Eight cables and hoses, in a bundle 72 mm across, rise through the hollow swivel axis of a robot. I need the fixed guard that keeps them off the turning parts and forms the inner wall of the grease room around it. 300 a year.

Datum is the floor of its seat in the iron base, heights upward. The seat is a bore of Ø124, 6 deep, over a Ø100 opening. The reducer's fixed face, with a Ø116 hole, closes over the seat at height 6. From there to 213 the parts around it, most of them turning, leave a Ø116 bore. A 110 × 130 × 12 lip seal in the turret runs on the guard between heights 161 and 173, at 120°/s; it comes down over the top when the turret is lowered on. A turning plastic ring of 76 bore begins at 335 and mustn't touch. The only load is the cables rubbing as they twist half a turn either way.

The seal fixes the outside at Ø110, which leaves 3 mm to the turning bore all round. A bore of 100 matches the opening below, gives the 72 mm bundle room to twist, and leaves a 5 mm wall.

The foot is a flange of Ø124.09, 6 high. It presses into the seat by 0.09 and ends flush, so the reducer's face, whose hole is only 116, traps it there. No screws are needed.

The top stands at 318, 17 below the turning ring. Its last 8 mm taper to under 105, smaller than the relaxed seal lip, so the lip rides up the cone when the turret comes down.

Mild steel is enough, as the load is only rubbing cable and the seal runs at 0.055 m × 2.09 rad/s = 0.12 m/s. The piece is turned from thick tube, which saves boring out solid bar, and the outside is ground for the lip.

CAD program (build123d, mm):

```python
"""Cable tube."""

from typing import NamedTuple
from build123d import *

CUT = Mode.SUBTRACT
TUBE_SEAL = (110, 130, 12)


def rectangle(x, y):
    return [(x[0], y[0]), (x[1], y[0]), (x[1], y[1]), (x[0], y[1])]


class Turned(NamedTuple):
    """A lathe piece along z. Steps are (diameter, from, to), or (diameter, from, to, end diameter) for a cone."""

    outside: list
    inside: list = ()
    grooves: list = ()
    inner_grooves: list = ()
    edge: float = 0.5


def contour(steps, edge, sign, ends=(True, True)):
    """The corners of an outside (sign 1) or a bore (sign -1), with its free edges chamfered."""
    points = []
    for k, (d, start, end, *cone) in enumerate(steps):
        last = cone[0] if cone else d
        joined = (k > 0 and steps[k - 1][2] == start, k + 1 < len(steps) and steps[k + 1][1] == end)
        before = sign * (d - (steps[k - 1][3:] or steps[k - 1][:1])[0]) if joined[0] else 4 * edge * ends[0]
        after = sign * (last - steps[k + 1][0]) if joined[1] else 4 * edge * ends[1]
        a, b = (0 if cone or (inner and sign < 0 and d < 18) else min(edge, max(step, 0) / 3) for step, inner in zip((before, after), joined))
        a, b = (round(c, 1) if c > 0.25 and step >= 1.9 else 0 for c, step in ((a, before), (b, after)))
        points += [(d - sign * 2 * a, start)] * (a > 0) + [(d, start + a), (last, end - b)] + [(last - sign * 2 * b, end)] * (b > 0)
    return [p for k, p in enumerate(points) if k == 0 or p != points[k - 1]]


def bores(piece):
    """The contours of the piece's bores: one that runs through, or one for each end."""
    low, high, runs = piece.outside[0][1], piece.outside[-1][2], []
    for step in piece.inside:
        runs += [[]] * (not runs or runs[-1][-1][2] != step[1])
        runs[-1] = [*runs[-1], step]
    return [contour(run, piece.edge, -1, (run[0][1] == low, run[-1][2] == high)) for run in runs]


def turn(piece):
    """Revolves a lathe piece into the part that is being built."""
    outside = contour(piece.outside, piece.edge, 1)
    with BuildSketch(Plane.XZ, mode=Mode.PRIVATE) as section:
        for points, mode in [(outside, Mode.ADD), *((bore, CUT) for bore in bores(piece))]:
            Polygon((0, points[0][1]), *[(d / 2, z) for d, z in points], (0, points[-1][1]), align=None, mode=mode)
        for d, start, end in piece.grooves:
            Polygon(*rectangle((d / 2, d / 2 + 10), (start, end)), align=None, mode=CUT)
        for d, start, end in piece.inner_grooves:
            Polygon(*rectangle((0, d / 2), (start, end)), align=None, mode=CUT)
    revolve(section.sketch, Axis.Z)


TUBE_SEAT = 124  # the tube is pressed into the deck
CABLE_TUBE = Turned([(TUBE_SEAT + 0.09, 0, 6), (TUBE_SEAL[0], 6, 310), (TUBE_SEAL[0], 310, 318, 104.7)], [(100, 0, 318)], edge=1)

with BuildPart() as part:
    turn(CABLE_TUBE)

result = part.part
```
